When a slow indoor robot touches a leg, this front face has to pass the touch on to two rubber switching strips. They are 8 mm deep and 15 mm high, and lie on the robot's skirt at 25 to 40 mm and 182 to 197 mm above the ground. Between them, at each end of the face, a soft foam 10 mm wide and 8 mm thick shuts the gap to the skirt. The skirt has a nose of R900 and corners of R132. The face should protect the nose and both corners as far as 260 mm from the middle line, and may stand at most 12 mm off the skirt.

Two M4 button screws, with 7.6 mm heads, hold the skirt 78 mm each side of the middle at 58 mm height. They must go in and out with the face in place. The robot can push with 320 N, and the strips give 4 mm. Fifty are needed each year.

The face must move with the lightest touch, so nothing rigid holds it: it is bonded to both rubber strips and to the foam at its ends, and floats 8 mm off the skirt. A push between the strips is shared by them, and one near an edge goes mostly to the nearer strip.

I make it from 4 mm ABS, laser-cut flat and bent hot over a form, since it curves in plan only. With the strips it stands 12 mm proud, the most that it may. It covers the full height from 25 to 197 mm, so that its edges are flush with the strips and leave nothing to catch on. Two 10 mm holes let the skirt's screw heads and the driver through, with 1.2 mm all round, so the skirt comes off with its bumper still bonded on.

The thickness is set by the span between the strips, whose middles lie 157 mm apart. Reckoned as a flat ABS sheet of 2300 MPa, a 2 mm face would bow 0.24 mm for each newton at mid-height, so a chair's rail there could press it onto the skirt at about 33 N, with only 17 N on each strip. The curve of the nose would help, but not surely enough, and the rest of the 320 N would go past the strips. At 4 mm the face is eight times as stiff, and bows 0.03 mm for each newton: even with the strips' 4 mm used up, each gets 67 N before the face meets the skirt.

The model, in build123d:

```python
"""Bumper."""

import math
from build123d import *

BASE_L, BASE_W, DECK_Z, CLEARANCE = 680, 548, 380, 25
SIDE_R, CORNER_R, END_R = 3500, 132, 900
FLAT = 12  # a short straight between two rolled arcs
SLOT_Z = 197
BUMPER_T, BUMPER_Y = 12, 260
BUMPER_FACE = 4  # stiff enough to load the safety edges before it bows onto the skirt
BEAM_SCREW = (78, 58)
BUMPER_HOLE = 10
Z = Vector(0, 0, 1)
SIDES = (-1, 1)


def sin(a):
    return math.sin(math.radians(a))


def cos(a):
    return math.cos(math.radians(a))


def aim(point, z, x=None):
    """A place at point whose own z, and x if given, run along these directions."""
    return Location(Plane(origin=point, x_dir=x, z_dir=z))


def corner_centre():
    a, b = (0, BASE_W / 2 - SIDE_R), (BASE_L / 2 - END_R, 0)
    ra, rb, d = math.hypot(SIDE_R - CORNER_R, FLAT), math.hypot(END_R - CORNER_R, FLAT), math.dist(a, b)
    turn = math.atan2(b[1] - a[1], b[0] - a[0]) - math.acos((ra * ra + d * d - rb * rb) / (2 * ra * d))
    return ra * math.cos(turn), a[1] + ra * math.sin(turn)


CORNER_X, CORNER_Y = corner_centre()
SIDE_A = math.degrees(math.atan2(CORNER_X, CORNER_Y + SIDE_R - BASE_W / 2) - math.atan2(FLAT, SIDE_R - CORNER_R))
END_A = math.degrees(math.atan2(CORNER_Y, CORNER_X + END_R - BASE_L / 2) - math.atan2(FLAT, END_R - CORNER_R))


def on_corner(angle, inset=0):
    return CORNER_X + (CORNER_R - inset) * cos(angle), CORNER_Y + (CORNER_R - inset) * sin(angle)


def on_end(y, end, z, inset=0):
    out = Vector(end * math.sqrt(1 - (y / (END_R - inset)) ** 2), y / (END_R - inset), 0)
    return aim(Vector(end * (BASE_L / 2 - END_R), 0, z) + out * (END_R - inset), out, Z.cross(out))


def plan(inset=0.0):
    """The base seen from above: crowned sides and ends, blended by corner arcs."""
    side, end = Vector(on_corner(90 - SIDE_A, inset)), Vector(on_corner(END_A, inset))
    side_arc, end_arc = side + Vector(-cos(SIDE_A), sin(SIDE_A)) * FLAT, end + Vector(sin(END_A), -cos(END_A)) * FLAT
    half = [(p.X, p.Y) for p in (end_arc, end, side, side_arc)]
    half += [(-x, y) for x, y in half[::-1]]
    ring = half + [(-x, -y) for x, y in half]
    with BuildSketch() as outline:
        with BuildLine():
            for k, r in enumerate([CORNER_R, SIDE_R, CORNER_R, END_R] * 2):
                Line(ring[2 * k], ring[2 * k + 1])
                RadiusArc(ring[2 * k + 1], ring[(2 * k + 2) % 16], inset - r)
        make_face()
    return outline.sketch


def band(outer, inner, low, high):
    """An upright wall that follows the plan between two insets."""
    with BuildPart() as wall:
        with BuildSketch(Plane.XY.offset(low)):
            add(plan(outer))
            add(plan(inner), mode=Mode.SUBTRACT)
        extrude(amount=high - low)
    return wall.part


BEAM_SCREWS = [on_end(s * BEAM_SCREW[0], 1, BEAM_SCREW[1]) for s in SIDES]
BUMPER_A = math.degrees(math.asin((BUMPER_Y - CORNER_Y) / (CORNER_R + BUMPER_T)))
EDGE_T = BUMPER_T - BUMPER_FACE


def round_the_front(outer, inner, low, high, angle=BUMPER_A):
    """A wall between two insets that runs round both front corners as far as that angle."""
    x, y = on_corner(angle, -4 * BUMPER_T)
    with BuildPart() as wall:
        add(band(outer, inner, low, high))
        with BuildSketch():
            Polygon((CORNER_X, -CORNER_Y), (x, -y), (BASE_L, -y), (BASE_L, y), (x, y), (CORNER_X, CORNER_Y), align=None)
        extrude(amount=DECK_Z, mode=Mode.INTERSECT)
    return wall.part


with BuildPart() as bumper:
    add(round_the_front(-BUMPER_T, -EDGE_T, CLEARANCE, SLOT_Z))
    with Locations(*BEAM_SCREWS):  # the skirt's front screws pass through
        Cylinder(BUMPER_HOLE / 2, 4 * BUMPER_T, mode=Mode.SUBTRACT)

result = bumper.part
```
